Design one conductor that takes current through the vacuum wall of an ion gauge. Each gauge uses seven, all alike, so we need 14,000 a year.

Measure from the outer end face of its alumina insulator, which is 2.89 mm across, 4.2 mm long and has a 1.3 mm bore. The part must close that bore vacuum tight at this face.

Outward, a socket contact for 1.0 mm pins grips between 3.0 and 4.0 mm; its hole ends at 6.1 mm. The socket's plastic face is at 0.9 mm.

Inward, the part passes an earthed eyelet of 2.3 mm bore. Electrode wires are welded along its side between 12.9 and 15.4 mm.

It carries up to 2 A, or stands at up to 180 V. The vacuum side may reach 10 bar absolute by mistake, and is baked at 200 °C.

Kovar shrinks nearly as alumina does, so a brazed joint between them survives cooling and the 200 °C bakes. At 14,000 a year I cold head the pin from 1 mm wire and nickel plate it for the braze.

One flange, 2.3 x 0.4 mm, lies on the insulator's end and overlaps the ceramic by 0.5 mm all round the bore. Forming it takes 2.3² x 0.4 / 1² = 2.1 mm of wire, short enough to upset without buckling. At 10 bar absolute the push on the bore is 0.9 x 0.785 x 1.3² = 1.2 N, spread over 2.8 mm² of braze: about 0.4 MPa.

The pin is 20.5 mm long. It reaches 5.1 mm outward, past the contact's grip but short of the bottom of its hole, and 15.4 mm inward, to the end of the weld zone. In the eyelet it keeps 0.65 mm clear all round. Both ends have a 0.2 mm chamfer, which leads the outer one into the contact.

The model, in CadQuery:

```python
"""Feedthrough pin. Z = 0 is its inner end and +Z points outward; the insulator's outer end face is at Z = 15.4."""

import cadquery as cq

TUBE_Z = 4.6
TUBE_L = 35
LIP_H = 1.2
HEADER_T = 2.2
HEADER_Z = TUBE_Z + TUBE_L + LIP_H
EYELET_NECK = 1.2
SEAL_L = 4.2
SEAL_Z = HEADER_Z + HEADER_T + EYELET_NECK
PIN_D, PIN_L, PIN_Z, PIN_CHAMFER, PIN_FLANGE_D, PIN_FLANGE_T = 1, 20.5, 33, 0.2, 2.3, 0.4
PIN_FLANGE_Z = SEAL_Z + SEAL_L - PIN_Z

pin = (
    cq.Workplane("XY")
    .circle(PIN_D / 2)
    .extrude(PIN_L)
    .edges("%CIRCLE")
    .chamfer(PIN_CHAMFER)
)
flange = (
    cq.Workplane("XY", origin=(0, 0, PIN_FLANGE_Z))
    .circle(PIN_FLANGE_D / 2)
    .extrude(PIN_FLANGE_T)
)

result = pin.union(flange)
```
